This half of a drone camera's body carries its tilt hinge. 50,000 a year. Datum: tilt axis at the camera's middle, lens toward -y, this half on -x.

The other half meets it at x 0. Two 1.7 x 7 screws come from there at y 4, z ±10.5, heads at x 2.4, through 3.75 mm recesses 0.8 deep.

The camera board, 30.7 x 22 x 1, has its front at y -5. A lens bezel has a 25.5 mm tube and a 27.6 mm flange at y -8.85 to -7.75. A grommet for a 3 mm hole sits in the back at z -4, in a 1.05 wall.

On the hinge side a rubber ring bears at x -16.5. The bracket's 5.2 mm bore ends at x -20.3, where a washer and a 1.7 x 7 screw close it. Its stops take a 3.2 mm pin, 7 mm below the axis. The bracket's plate passes 19.9 above the axis. Its two screw heads, 3.2 across, hang down to 18.6 above the axis, the nearer one at x -8.7, y 6. Friction: 10 mN m.

The hinge pin and the lug point along x, and so do the screw bosses, so an injection mould that opens along x forms the whole half. ABS with a 1.05 mm wall is stiff enough and takes thread-forming screws.

The spigot is 4.92 mm across and 3.8 mm long, which ends it level with the bracket's bore. The hole for its screw runs on into a boss inside the wall, so the thread has more length than the spigot alone would give. The 3.2 mm lug meets the stops.

The body is 20 mm deep and 33 mm high. Its corners, rounded by 1.6 mm, swing at √(8.4² + 14.9²) + 1.6 = 18.7 mm at most, under the bracket's plate. They also pass the nearer screw head, whose closest edge is √(4.4² + 18.6²) = 19.1 mm from the axis.

Inside, a block fits between bezel flange and board, and two small ribs stand behind the board, so closing the body traps both without more screws. The two screw bosses stand 0.8 mm past the joint and enter the other half's recesses, which lines the halves up.

The part in build123d (millimetres):

```python
"""Camera left half. The half on the hinge's side, with the hinge's spigot, the lug for the stops and the screw bosses."""

import math
from build123d import *

PILOT = 1.35
BOSS = 3.8
CAMERA_WIDE, CAMERA_DEEP, CAMERA_WALL = 33, 20, 1.05
CAMERA_SCREW = (4, 10.5)
LEAD_Z = -4
GROMMET_D = 3
BEZEL_R = 12.6
MODULE_Y = -5
SPIGOT_D = 5
SPIGOT_LONG = 3.8
LUG_R = 7
LUG_D = 3.2


def tan(degrees):
    return math.tan(math.radians(degrees))


def peg(d, root, end, at=(0, 0), draft=0.0):
    """A round boss or hole along z, d across at its end and wider toward its root."""
    long = abs(end - root)
    plane = Plane((*at, root), x_dir=(0, 1, 0), z_dir=(0, 0, end - root))
    return Solid.make_cone(d / 2 + long * tan(draft), d / 2, long, plane) if draft else Solid.make_cylinder(d / 2, long, plane)


def pad(size, root, end, at=(0, 0), draft=0.0, corner=0.0, edge=0.0):
    """A block or pocket along z, of that size at its end and wider toward its root, with round corners and a round edge at its end."""
    long = abs(end - root)
    more = long * tan(draft)
    plane = Plane((*at, root), x_dir=(1, 0, 0), z_dir=(0, 0, end - root))
    with BuildPart() as block:
        with BuildSketch(plane):
            if corner:
                RectangleRounded(size[0] + 2 * more, size[1] + 2 * more, corner + more)
            else:
                Rectangle(size[0] + 2 * more, size[1] + 2 * more)
        extrude(amount=long, taper=draft)
        if edge:
            fillet(block.faces().sort_by(Axis(plane.origin, plane.z_dir))[-1].edges(), edge)
    return block.part.solid()


def camera_cup(side, wall=0.0):
    """One half of the camera's body; with wall, its room."""
    with BuildPart() as cup:
        with BuildSketch(Plane.YZ if side > 0 else Plane.ZY):
            Rectangle(*(CAMERA_DEEP - 2 * wall, CAMERA_WIDE - 2 * wall)[::side])
        extrude(amount=CAMERA_WIDE / 2 - wall, taper=0.7)
        fillet(cup.faces().sort_by(Axis.X)[-1 if side > 0 else 0].edges().filter_by(Axis.Y), 4 - wall)
        outer = [e for e in cup.edges() if abs(e.center().Y) > CAMERA_DEEP / 2 - wall - 0.5 and abs(e.center().X) > 0.1]
        fillet(outer, 1.6 - wall)
    return cup.part


def across(feature):
    """Lays a feature that was drawn along z along x; its x then points down."""
    return Rot(0, 90, 0) * feature


def camera_notches():
    """The bezel's seat in front and the lead's way out at the back."""
    return [Rot(90, 0, 0) * peg(2 * BEZEL_R + 0.5, CAMERA_DEEP / 2 - 1.5, CAMERA_DEEP * 3), Rot(-90, 0, 0) * peg(GROMMET_D, CAMERA_DEEP / 2 - 1.5, CAMERA_DEEP * 3, (0, -LEAD_Z))]


def camera_half(side):
    inside = side * (CAMERA_WIDE / 2 - CAMERA_WALL)
    with BuildPart() as half:
        add(camera_cup(side))
        add([camera_cup(side, CAMERA_WALL), *camera_notches()], mode=Mode.SUBTRACT)
        add(across(pad((12, 2.6), inside + side * 0.3, inside - side * 2.8, (0, MODULE_Y - 1.35))))  # between the bezel and the board
        add([across(pad((2, 1.2), inside + side * 0.3, inside - side * 2.5, (z, MODULE_Y + 1.65))) for z in (9, -9)])  # behind the board
    return half.part


wall = -CAMERA_WIDE / 2
screws = [(s * CAMERA_SCREW[1], CAMERA_SCREW[0]) for s in (1, -1)]
with BuildPart() as half:
    add(camera_half(-1))
    add([across(feature) for feature in (
        *(peg(BOSS - 0.2, wall + 0.8, 0.8, at, 0.6) for at in screws),
        peg(SPIGOT_D - 0.08, wall, wall - SPIGOT_LONG, draft=0.6),
        peg(BOSS, wall + 0.5, wall + 4.5, draft=1),
        peg(LUG_D, wall, wall - 2.8, (LUG_R, 0)),
    )])
    chamfer(half.faces().sort_by(Axis.X)[0].edges(), 0.3)
    add([across(hole) for hole in (*(peg(PILOT - 0.07, 0.8, -5.5, at, 0.6) for at in screws), peg(PILOT - 0.07, wall - SPIGOT_LONG, wall + 3.4, draft=0.6))], mode=Mode.SUBTRACT)

result = half.part
```
